- Where it works: inside the front of a drive tray, sliding sideways between a plastic housing and a flat foil. Datum: tray centre line (x, right), foil (y = 0, rearward positive), mid-height (z); mm.
- It holds a handle shut. The handle's three lugs reach left to x = -25.6, within z = ±5.3, with fronts at y = -6.0 when pushed home. Their sloping edges must push it aside on closing.
- A hard pull on the handle puts 25 N on it, forward.
- Button: two 45 degree wedges at z = ±3.2 to ±5.5, their slopes running from x = -40.5, y = -5.3 to x = -39.5, y = -4.3, and moving 2.5 rearward. Its legs leave z = ±4.8 free.
- Spring: 3.5 outside, 0.35 wire, seated at x = -46.4, y = -3.1; 9 long when fitted.
- Housing: z = ±6.2; stop at x = -24.2; front wall at y = -9.0, as far right as x = -28.2, which takes the pull from the nose.
- 300,000 a year, 500 cycles each.

It slides on plastic and foil without grease, so I mould it in acetal.

The nose reaches x = -24.4 and overlaps the lugs by 1.2. Its back is at y = -6.6, which leaves the lugs 0.6 to spare when the handle is pushed home, so the nose always drops in. A 45 degree face on its front lets the lugs push it aside.

A leg 2 thick and 12 high joins nose and bar. Under 25 N at 4.4 from the leg it bends at 25 × 4.4 / 8 = 14 MPa, low for acetal. A gusset braces it to the bar.

The bar is 9.2 high, to pass between the button's legs, and has a 45 degree ramp: 2.5 of press gives 2.5 of travel, twice the overlap. A slot along its middle takes the spring, centred on a 2.4 spigot. A foot on the right meets the housing's stop, and the tail runs along the foil, so that the catch doesn't tip.

The model, in FreeCAD:

```python
"""Catch."""

import math

import FreeCAD as App
import Part
from FreeCAD import Vector

DRAFT = 0.6
WALL = 1.6
BUTTON_X = -40
PLAY = 0.2
LATCH_HALF = 6
BAR_HALF = 4.6
LAND = 0.5
STOP_X = -24.2
NOSE_TIP, NOSE_FRONT, NOSE_BACK, LEG_X = -24.4, -8.8, -6.6, (-30.4, -28.4)
LEG_FILLET = 0.5
RAMP_AT = (BUTTON_X - 0.5, -5.3)
WEDGE_IN = 3.2
RAMP_X, RAMP_FRONT, BAR_Y, TAIL_END, GUSSET = -41.2, -4.8, -1.6, (-42.8, -1.2), 1.3
COIL_D = 3.5
COIL_WIRE = 0.35
COIL_X = -37.4
COIL_Y = -3.1
COIL_ROOM = COIL_D / 2 + PLAY


def block(x0, x1, y0, y1, half):
    """A block between its edges, half the height to each side of the XY plane."""
    return Part.makeBox(x1 - x0, y1 - y0, 2 * half, Vector(x0, y0, -half))


def drafted(corners, half, fillet=0):
    """A counterclockwise outline raised to each side of the XY plane, narrowing by DRAFT.

    The inner corners have the fillet radius at the XY plane, and widen with the draft.
    """
    inset = half * math.tan(math.radians(DRAFT))
    points = [Vector(x, y, 0) for x, y in corners]
    # normals into the material, one for the edge that leaves each point
    normals = [
        Vector(a.y - b.y, b.x - a.x, 0).normalize()
        for a, b in zip(points, points[1:] + points[:1])
    ]

    faces = []
    for z in (half, -half):
        rise = Vector(0, 0, z)
        foot, head, arcs = [], [], []
        for i, point in enumerate(points):
            n0, n1 = normals[i - 1], normals[i]
            miter = (n0 + n1) * (1 / (1 + n0.dot(n1)))
            if n0.cross(n1).z > 0:
                top = point + miter * inset + rise
                foot.append((point, point))
                head.append((top, top))
                arcs.append(None)
                continue
            # inner corner: a cone about the centre of the fillet
            centre = point - miter * fillet
            radius = fillet + inset
            foot.append((centre + n0 * fillet, centre + n1 * fillet))
            head.append((centre + n0 * radius + rise, centre + n1 * radius + rise))
            middle = centre + (n0 + n1).normalize() * radius + rise
            arcs.append(Part.Arc(head[i][0], middle, head[i][1]).toShape())
            side = Part.LineSegment(foot[i][1], head[i][1]).toShape()
            faces.append(side.revolve(centre, Vector(0, 0, 1), math.degrees(n0.getAngle(n1))))

        rim = []
        for i in range(len(points)):
            a, b = foot[i - 1][1], foot[i][0]
            c, d = head[i][0], head[i - 1][1]
            faces.append(Part.Face(Part.makePolygon([a, b, c, d, a])))
            rim.append(Part.LineSegment(d, c).toShape())
            if arcs[i]:
                rim.append(arcs[i])
        faces.append(Part.Face(Part.Wire(rim)))

    return Part.Solid(Part.Shell(faces))


ramp = RAMP_AT[0] - RAMP_AT[1]

# nose with a 45 degree lead-in, and the foot that stops it
nose = drafted([
    (LEG_X[0], NOSE_FRONT),
    (NOSE_TIP - (NOSE_BACK - LAND - NOSE_FRONT), NOSE_FRONT),
    (NOSE_TIP, NOSE_BACK - LAND),
    (NOSE_TIP, NOSE_BACK),
    (LEG_X[1], NOSE_BACK),
    (LEG_X[1], BAR_Y),
    (STOP_X, BAR_Y),
    (STOP_X, -PLAY),
    (LEG_X[0], -PLAY),
], LATCH_HALF, LEG_FILLET)

# bar with the ramp for the button, a gusset to the leg, and a tail that bears on the foil
bar = drafted([
    (RAMP_X, RAMP_FRONT),
    (RAMP_FRONT + ramp, RAMP_FRONT),
    (BAR_Y + ramp, BAR_Y),
    (LEG_X[0] - GUSSET, BAR_Y),
    (LEG_X[0] + 1, BAR_Y - GUSSET - 1),
    (LEG_X[0] + 1, -PLAY),
    (TAIL_END[0], -PLAY),
    TAIL_END,
    (RAMP_X, TAIL_END[1]),
], BAR_HALF)

# slot, seat and spigot for the spring
slot = block(TAIL_END[0], COIL_X, RAMP_FRONT - 1, TAIL_END[1], COIL_ROOM)
seat = block(COIL_X, COIL_X + WALL, RAMP_FRONT, TAIL_END[1], WEDGE_IN - LAND)
spigot = Part.makeCylinder(
    COIL_D / 2 - COIL_WIRE - PLAY, 2.5, Vector(COIL_X, COIL_Y, 0), Vector(-1, 0, 0)
)

result = nose.fuse(bar).cut(slot).fuse(seat).fuse(spigot).removeSplitter()
Part.show(result)
```
